- Watertight lower body of a 17 kg floating show drone; 50 a year.
- Heights from the ground, radii from the upright axis, 0° to the right.
- A flat metal plate closes it at 248 mm, solid from radius 129 to 152. Sixteen M4 bolts at radius 136.5, from 11.25°, enter tapped segments inside; eight M3 screws at that radius, from 22.5°, keep these.
- An equipment deck 256 mm across is lowered in. A 206 mm ring hangs below it, down to 59 mm.
- Underside at 23 mm: a pump intake at radius 33, 45°, has a 27 mm neck, 22 across flats parallel to the radius, and must not turn. An M12 probe sits at (−21.2, 32.5).
- M10 side fittings at 215 mm: 45°, 75°, 135°, 225°, 315°.
- A silicone strip 7 × 2 mm runs round at 105 mm.
- Legs stand at radius 152.8.
- Pool and sea water, sun, 1 m immersion.

The body must be tight, survive salt and sun, and open wide enough for the deck. Rotomoulded HDPE has no joint in its skin and needs only a cheap mould, which suits 50 a year.

The outside is 304 mm across with an 8 mm wall. The mouth is routed to 261 mm, which passes the deck and leaves an inward flange. Across nearly 300 mm a moulded face is too uneven for an O-ring, so the flange is moulded 1.5 mm high and faced. That leaves 6.5 mm, and the 2.3 mm O-ring groove leaves 4.2 mm under it. The groove lies outside the bolts, so their holes stay dry.

HDPE grows about 150 × 10⁻⁶ × 136.5 × 30 = 0.6 mm at the bolts over 30 K. The 5.5 mm holes allow 0.75 mm. The countersunk M3 screws centre the segments on the flange and leave less; growth that is held back altogether presses the HDPE by about 150 × 10⁻⁶ × 30 × 900 MPa = 4 MPa, and it yields at about 25 MPa. The bowl ends in a flat floor, which gives intake and probe a face to seal on, and the intake's hole has two flats that stop it turning.

CAD program (build123d, mm):

```python
"""Hull."""

import math
from build123d import *

CUT = Mode.SUBTRACT
CLEAR = {1.6: 1.8, 2: 2.4, 2.5: 2.9, 3: 3.4, 4: 4.5, 5: 5.5}  # clearance holes
SUNK_HEAD, SUNK_BY = 2.24, 0.2  # an ISO 10642 head for each mm of thread, and how far it lies under the face
SINK = {d: round(SUNK_HEAD * d + 2 * SUNK_BY, 2) for d in (2, 3)}  # countersinks, across
RING_Z = 246
SKIN = 2
PLATE_Z = RING_Z + SKIN
LEAD_ANGLE = 75
HULL_R, BOWL_Z, BOWL_H = 152, 128, 112
HULL_WALL, HULL_FLOOR, HULL_CORNER = 8, 23, 9  # the wall, the flat under the bowl and the radius at the flange
HULL_TOP, FACING = PLATE_Z, 1.5  # the flange is moulded so much higher, and faced
FLANGE_UNDER = HULL_TOP + FACING - HULL_WALL
HULL_MOUTH_R, HULL_BOLTS, HULL_BOLT_R, HULL_BOLT_HOLE = 130.5, 16, 136.5, 5.5  # the holes let the polyethylene grow against the plate
HULL_SEAL_R, HULL_GROOVE = 143, (4, 2.3)  # width and depth, for a cord of 3
BAND_Z = 105
BAND_H = 7
BAND_R = 147.5
LEG_ANGLES = (135, 225, 315, 45)
GLAND_ANGLES, GLAND_Z = (*LEG_ANGLES, LEAD_ANGLE), 215
GLAND_HOLE = 10.2
PIPE_ANGLE = 45
PUMP_X = 33
PROBE_AT = (8, 38)
PROBE_HOLE = 12.5
INTAKE_NECK_D = 27
INTAKE_FLATS = 22


def polar(r, angle):
    return r * math.cos(math.radians(angle)), r * math.sin(math.radians(angle))


def round_about(r, count, start=0):
    return [polar(r, start + 360 * k / count) for k in range(count)]


def profile(*points):
    """A half section in XZ through (r, z) points; a third number rounds that corner."""
    with BuildSketch(Plane.XZ) as section:
        Polygon(*[p[:2] for p in points], align=None)
        for r, z, *radius in points:
            if radius:
                fillet(section.vertices().sort_by_distance((r, z, 0))[0], radius[0])
    return section.sketch


def rod(d, z0, z1, mode=Mode.ADD):
    with Locations((0, 0, (z0 + z1) / 2)):
        Cylinder(d / 2, abs(z1 - z0), mode=mode)


def hole(d, z0, z1):
    rod(d, z0, z1, CUT)


def countersink(d, z, depth):
    """The hole for an ISO 10642 screw that goes down from the face at z."""
    top, low = SINK[d] / 2, CLEAR[d] / 2
    with BuildPart() as cutter:
        revolve(profile((0, z), (top, z), (low, z - top + low), (low, z - depth), (0, z - depth)), Axis.Z)
    add(cutter.part, mode=CUT)


def face_groove(r, size, z):
    """An O-ring's groove of that width and depth, in the face at z."""
    inner, outer = r - size[0] / 2, r + size[0] / 2
    revolve(profile((inner, z - size[1]), (outer, z - size[1]), (outer, z), (inner, z)), Axis.Z, mode=CUT)


HULL_BOLT_HOLES = round_about(HULL_BOLT_R, HULL_BOLTS, 180 / HULL_BOLTS)
HULL_KEEPER_HOLES = round_about(HULL_BOLT_R, 8, 22.5)
OUTWARD = Rot(0, 90, 0)
PIPE_LINE = Rot(0, 0, PIPE_ANGLE)


def hull_form(wall=0):
    """The rotomoulded body; with a wall, the room inside it."""
    r, h, floor, top = HULL_R - wall, BOWL_H - wall, HULL_FLOOR + wall, HULL_TOP + FACING - wall
    with BuildPart() as part:
        with BuildSketch(Plane.XZ) as section:
            with BuildLine():
                Polyline((r, BOWL_Z), (r, top), (0, top), (0, BOWL_Z - h))
                EllipticalCenterArc((0, BOWL_Z), r, h, start_angle=270, arc_size=90)
            make_face()
            fillet(section.vertices().sort_by_distance((r, top, 0))[0], HULL_CORNER - wall)
            Rectangle(r, floor, align=Align.MIN, mode=CUT)
        revolve(axis=Axis.Z)
    return part.part


def intake_window():
    """The hole in the hull's floor, with two flats for the intake's neck."""
    with BuildSketch() as window:
        Circle(INTAKE_NECK_D / 2 + 0.5)
        Rectangle(2 * INTAKE_NECK_D, INTAKE_FLATS + 0.5, mode=Mode.INTERSECT)
        fillet(window.vertices(), 3.5)
    return PIPE_LINE * Pos(PUMP_X, 0) * window.sketch


# The legs are separate and bolted to the plate, since the mould could not release them
with BuildPart() as part:
    add(hull_form())
    add(hull_form(HULL_WALL), mode=CUT)
    revolve(profile((BAND_R, BAND_Z), (HULL_R, BAND_Z), (HULL_R, BAND_Z + BAND_H), (BAND_R, BAND_Z + BAND_H)), Axis.Z, mode=CUT)
    hole(2 * HULL_R + 2, HULL_TOP, HULL_TOP + FACING)
    hole(2 * HULL_MOUTH_R, FLANGE_UNDER, HULL_TOP)
    face_groove(HULL_SEAL_R, HULL_GROOVE, HULL_TOP)
    with Locations(HULL_BOLT_HOLES):
        hole(HULL_BOLT_HOLE, FLANGE_UNDER, HULL_TOP)
    with Locations(HULL_KEEPER_HOLES):
        countersink(3, HULL_TOP, HULL_WALL)
    with Locations([Rot(0, 0, a) * Pos(HULL_R, 0, GLAND_Z) * OUTWARD for a in GLAND_ANGLES]):
        hole(GLAND_HOLE, -12, 1)
    extrude(Pos(0, 0, HULL_FLOOR) * intake_window(), 10, dir=(0, 0, 1), mode=CUT)
    with Locations(PIPE_LINE * Pos(*PROBE_AT)):
        hole(PROBE_HOLE, HULL_FLOOR, HULL_FLOOR + 10)

result = part.part
```
